Fuel pipe of a kerosene heater, from the tank's bottom up to the pump's filter.

All points lie in one upright plane. Heights are from the tank's underside, distances from the heater's centre plane.

- Top: a compression fitting for 6 mm tube, opening downward, 51 mm out, with its tube stop at 520 mm.
- Tank entry: a rubber plug with its hole 6 mm out, between heights of 253 and 282 mm. The pipe is pushed down through it.
- Bottom: the pipe runs inside a strainer whose inner floor is at 4 mm. Draw from as low as possible without choking.
- A second pipe runs down 6 mm out on the other side.
- Flow: 60 L/h of kerosene, under slight suction.
- Vibration from a motor at 1,725 rpm.
- 3,000 a year.

The fitting fixes the outside at 6 mm. With a 1 mm wall the bore is 4 mm, and 60 L/h flows at 1.3 m/s, which is modest for a suction pipe this short. S235 steel tube holds its shape under the fitting's olive. It is CNC bent and zinc plated.

The pipe has to shift 45 mm sideways between fitting and plug. I do this in one level run at 345 mm, with two bends of 12 mm radius, twice the tube's diameter. That leaves 21 mm straight between the bends for the clamp.

Below the lower bend the pipe is straight for 326 mm, so it can be pushed through the plug to its full depth. Above the upper bend 163 mm are straight, and the fitting's nut slides on freely.

The end stops at 7 mm, 3 mm above the strainer's floor. The ring-shaped gap there is π × 4 × 3 = 38 mm², three times the bore's area.

The model, in CadQuery:

```python
"""Suction line. Heights are from the ground, 180 mm below the tank's underside; the fitting lies toward -y."""

import cadquery as cq

SEAM = 310
HALF_H = 130
PICKUP_X = 706
LINE_UP = 7
AXIS = 780
PUMP = (76, 90, 44)
FILTER_Y, FILTER_PORT = -14, (24, 17)
LINE_D = 6
LINE_WALL = 1
LINE_BEND = 12
ELBOW_H = 13
ELBOW_SEAT = 18
LINE_Y = 6

FILTER_Z = AXIS - PUMP[1] / 2
SEAT_Y = FILTER_Y - FILTER_PORT[0] - ELBOW_H
SEAT_Z = FILTER_Z - FILTER_PORT[1] - ELBOW_SEAT
LINE_END = SEAM - HALF_H + LINE_UP
CROSS_Z = AXIS - 255

# it runs down nearly to the strainer's floor, so that it still draws fuel when the strainer's upper part lies dry
path = (
    cq.Workplane("YZ", origin=(PICKUP_X, 0, 0))
    .moveTo(SEAT_Y, SEAT_Z)
    .lineTo(SEAT_Y, CROSS_Z + LINE_BEND)
    .tangentArcPoint((SEAT_Y + LINE_BEND, CROSS_Z), relative=False)
    .lineTo(-LINE_Y - LINE_BEND, CROSS_Z)
    .tangentArcPoint((-LINE_Y, CROSS_Z - LINE_BEND), relative=False)
    .lineTo(-LINE_Y, LINE_END)
)

result = (
    cq.Workplane("XY", origin=(PICKUP_X, SEAT_Y, SEAT_Z))
    .circle(LINE_D / 2)
    .circle(LINE_D / 2 - LINE_WALL)
    .sweep(path)
)
```
